In each wrist joint of a robot arm, a thin tube, 15 mm outside and 12 mm inside, carries the wires through the hollow motor shaft and turns an encoder ring 118 mm away, so this part must hold it firmly on the axis of the joint's output flange. Measured inward from the flange's outer face, the flange is only 6 mm thick at its centre, with a recess of 55 mm diameter and 3 mm depth, three M3 threads on a 46 mm circle in its floor, and a 19 mm hole beyond; from 8 to 21 mm the motor shaft spins round the axis at up to 4,800 rpm with a 20 mm bore. Nothing may stand out of the outer face, and 300 are needed a year.

The flange alone could grip the tube over a few millimetres, too little to keep a ring true 118 mm away. So the hub gets a sleeve that reaches into the motor shaft and holds the tube over 17 mm, where it is bonded.

The sleeve is 18.6 mm outside, which leaves 0.7 mm all round to the spinning bore, and it ends 1 mm before the bore narrows. Its own 15.1 mm bore gives the adhesive a thin gap, 0.05 mm all round. In that gap the tube could lean by 0.1 mm over the 17 mm, which puts the ring about 0.6 mm off the axis, so the adhesive cures in a jig that holds the tube's far end on the axis.

A head of 55 mm, 3 mm thick, centres the hub in the recess. Three countersunk M3 screws lie flush in it. At the outer end a 12 mm lip stops the tube, with a 1.5 mm chamfer so that the wires do not chafe.

Head, sleeve and bore are concentric and are turned from 6061-T6.

CAD program (CadQuery, mm):

```python
"""Small tube hub. Its head is centred in the small output flange; its sleeve reaches into the motor shaft.

z runs inward along the joint's axis; the flange's outer face lies at z = -12.
"""

import cadquery as cq

CLEAR = {3: 3.4}
SINK = 2.24  # head of ISO 10642, in diameters
SOCKET_DEPTH = 12
SEAM = 1
TUBE = (7.5, 6)
TUBE_STOP = 3
TUBE_HUB, TUBE_HUB_SCREWS, TUBE_SEAT = (27.5, 9.3), 23, 17  # the small flanges are thin: a hub gives the wire tube its seat; head and sleeve

end, (head, sleeve) = 1 - SOCKET_DEPTH - SEAM, TUBE_HUB
outside, inside = TUBE[0] + 0.05, TUBE[1]
back, mouth = end + TUBE_STOP, end + TUBE_STOP + TUBE_SEAT

hub = (
    cq.Workplane("XZ")
    .polyline([
        (head - 0.02, end),
        (head - 0.02, back - 0.5),
        (head - 0.52, back),
        (sleeve, back),
        (sleeve, mouth - 0.3),
        (sleeve - 0.3, mouth),
        (outside + 0.3, mouth),
        (outside, mouth - 0.3),
        # The wire tube's seat, from its mouth down to a lip whose wide chamfer spares the wires.
        (outside, back),
        (inside, back),
        (inside, end + 1.5),
        (inside + 1.5, end),
    ])
    .close()
    .revolve(360, (0, 0), (0, 1))
)

hub = (
    hub.faces("<Z")
    .workplane(origin=(0, 0, end))
    .polarArray(TUBE_HUB_SCREWS, 0, 360, 3)
    .cskHole(CLEAR[3], SINK * 3, 90)
)

result = hub
```
